The main wiring of a cleaning robot has to cross from one side of the frame to the other, and it needs something to be tied to. Two steel legs of 20 mm square tube stand at x = ±188. Take the line between their rear faces, 400 mm above the floor, as datum. Two actuators hang near the middle, one ahead of the other, and the only free way between them runs from 93 to 165 mm behind the datum. A steel plate on the middle line ends 12 mm above it. The bundles are up to 17 mm thick and are held by cable ties. A fitter may pull on the part anywhere with 70 N. Indoors, damp. We need 1,000 a year.

The wiring needs a continuous bar that a tie can grip anywhere, so I use one length of 8 mm round S235, bent to a U and welded by its ends to the rear faces of the legs. The cross run lies 128 behind them, in the middle of the free way (93 to 165). At 8 mm it passes 8 under the plate.

The worst pull is at a corner, where one weld may bear all of it: 70 × 128 = 8,960 N mm. Over a section modulus of 50 mm³ that is 179 MPa, below the yield of 235. In the middle of the 376 span it gives less, 70 × 376 / 4 = 6,580 N mm.

Both bends have a radius of 40, so the bundle turns the corner with the bar. Two bends in one plane need no special tool. The bar is powder coated with the frame against damp.

The part in build123d (millimetres):

```python
"""Loom rail. Forward is -y; the origin lies on the floor under the drive axle, so the brief's datum line is at y = -325, z = 400."""

from build123d import *

FORWARD = (0, -1, 0)
LEFTWARD = (1, 0, 0)
TUBE = 20
LEG_X, RAIL_Y = 188, (-335, -120)
LOOM_RAIL_Y = -197
LOOM_RAIL_Z = 400
LOOM_RAIL_D = 8
LOOM_RAIL_R = 40


def facing(y, z=0, x=0):
    """An upright plane that looks forward."""
    return Plane((x, y, z), LEFTWARD, FORWARD)


with BuildPart() as rail:
    with BuildLine(Plane.XY.offset(LOOM_RAIL_Z)):
        start = RAIL_Y[0] + TUBE / 2
        FilletPolyline((LEG_X, start), (LEG_X, LOOM_RAIL_Y), (-LEG_X, LOOM_RAIL_Y), (-LEG_X, start), radius=LOOM_RAIL_R)
    with BuildSketch(facing(start, LOOM_RAIL_Z, LEG_X)):
        Circle(LOOM_RAIL_D / 2)
    sweep()

result = rail.part
```
